A breaker's short-circuit coil pulls a 5 mm plunger up against a fixed magnetic pole, which is the part wanted here, at 400,000 a year. It hangs from a steel yoke leg 1.2 mm thick with a 4.1 mm hole. Below the leg's lower face, a plastic tube of 7.2 mm outside and 5.5 mm bore begins at 0.8 mm; the part must hold and centre it. The pole face lies 3.5 mm below the leg, where the plunger stops after 3.6 mm of travel. A return spring, 1.9 mm inside and 2.4 mm outside, presses on that face with 1.2 to 2.2 N. A 1.6 mm plastic rod slides through the middle to strike a latch about 4.5 mm above the leg's lower face. In a 10 kA fault the plunger saturates at about 2 T, and its 13.5 mm² ring face pulls down with B²A / 2µ0 = 21 N.

Cold heading suits a small stepped round part at 400,000 a year, and soft C10C steel both heads well and carries flux. Zinc protects it.

The 5.5 mm body enters the tube by 2.7 mm and ends in the pole face. Its knurl, drawn plain, bites into the plastic. A flange 7 mm across and 0.8 mm thick fills the space between tube and yoke and stops both.

Above it a 4 mm spigot passes through the yoke and is staked to a head 4.8 mm across and 0.4 mm high, which overlaps the 4.1 mm hole by 0.35 mm all round. The 21 N pull shears π x 4 x 0.4 = 5 mm² of that head, at about 4 MPa. The head ends 1.6 mm above the leg's lower face, well below the latch.

A 1.8 mm bore runs right through. It gives the rod 0.1 mm on each side, yet is smaller than the spring's 1.9 mm inside diameter, so the spring sits fully on the pole face.

The model, in CadQuery:

```python
"""Core, with Z up. The lower face of the yoke's leg lies at Z = 1 (YOKE_TOP), not at the origin."""

import cadquery as cq

YOKE_T = 1.2
YOKE_TOP = 1
TUBE_BORE = 5.5
CORE_SPIGOT = 4
CORE_FLANGE = 0.8
CORE_FACE = -2.5
CORE_BORE = 1.8
CORE_HEAD, CORE_STAKE = 4.8, 0.4

CORE = [(CORE_BORE / 2, CORE_FACE), (TUBE_BORE / 2, CORE_FACE), (TUBE_BORE / 2, YOKE_TOP - CORE_FLANGE), (3.5, YOKE_TOP - CORE_FLANGE), (3.5, YOKE_TOP),
        (CORE_SPIGOT / 2, YOKE_TOP)]

# Staked over the yoke; the knurl that bites into the tube is drawn plain
top = YOKE_TOP + YOKE_T

result = (
    cq.Workplane("XZ")
    .polyline([*CORE, (CORE_SPIGOT / 2, top), (CORE_HEAD / 2, top), (CORE_HEAD / 2, top + CORE_STAKE), (CORE_BORE / 2, top + CORE_STAKE)])
    .close()
    .revolve(360, (0, 0, 0), (0, 1, 0))
)
```
